An arm lifts empty plastic trays by suction. This part holds the suction cups over the tray. Datum: the tool's axis.

- The tray is 295 x 380 mm and weighs 0.35 kg. Cups can seal at (±118, ±168) and at (0, ±96).
- Each cup sits on a bought sprung holder with an M10 stem, and pulls with 9 N.
- The part hangs on four posts of 10 mm diameter, with M5 threads in their ends, 43 mm from the axis on x and y.
- A bought air distributor, 56 x 22 mm, lies on the tray's side, with screw holes at (±22, 0). Its swivel, 10 mm in diameter, comes through on the axis.
- Neighbouring stacks are 25 mm apart, so nothing may reach beyond the tray's outline.
- The arm's payload is shared with other tool parts: at most 3 kg here.
- 12 a year.

Six cups at one level ask for a flat plate. I cut it by laser from 10 mm aluminium, 268 x 362 mm, which puts its edges 16 and 13 mm beyond the corner cups and inside the tray's outline. It weighs 2.6 kg.

The thickness comes from the threads. The M10 stems screw straight into the plate, with 10 mm of engagement, until the holder's hexagon bears on it, and a nut on the far side locks each. Thinner sheet would leave them fewer turns of thread.

Four M5 countersunk screws enter the posts from the tray's side, with their heads flush. Two M4 threads hold the distributor, and a 12 mm hole in the middle gives its swivel 1 mm all round. The corners are rounded by 5 mm, and the plate is anodised.

The model, in CadQuery:

```python
"""Gripper plate. Its upper face looks at the tray."""

import cadquery as cq

CLEAR = {2: 2.4, 3: 3.4, 4: 4.5, 5: 5.5, 6: 6.6, 8: 9, 10: 11}
STANDOFF_PCD = 86
GRIP_SIZE, GRIP_T = (268, 362), 10
CORNER_CUPS, MIDDLE_CUPS = [(x, y) for x in (-118, 118) for y in (-168, 168)], [(0, -96), (0, 96)]
CUPS = CORNER_CUPS + MIDDLE_CUPS
STEM_THREAD = 10
DISTRIBUTOR_SCREWS = ((-22, 0), (22, 0))
SWIVEL_D = 10

plate = (
    cq.Workplane("XY")
    .rect(*GRIP_SIZE)
    .extrude(GRIP_T)
    .edges("|Z")
    .fillet(5)
    .faces(">Z")
    .workplane(origin=(0, 0, GRIP_T))
    .tag("top")
    .hole(SWIVEL_D + 2)
    .workplaneFromTagged("top")
    .polarArray(STANDOFF_PCD / 2, 0, 360, 4)
    .cskHole(CLEAR[5], 2 * 1.12 * 5, 90)  # ISO 10642
    .workplaneFromTagged("top")
    .pushPoints(CUPS)
    .hole(STEM_THREAD)
    .workplaneFromTagged("top")
    .pushPoints(DISTRIBUTOR_SCREWS)
    .hole(4)
)

result = plate
```
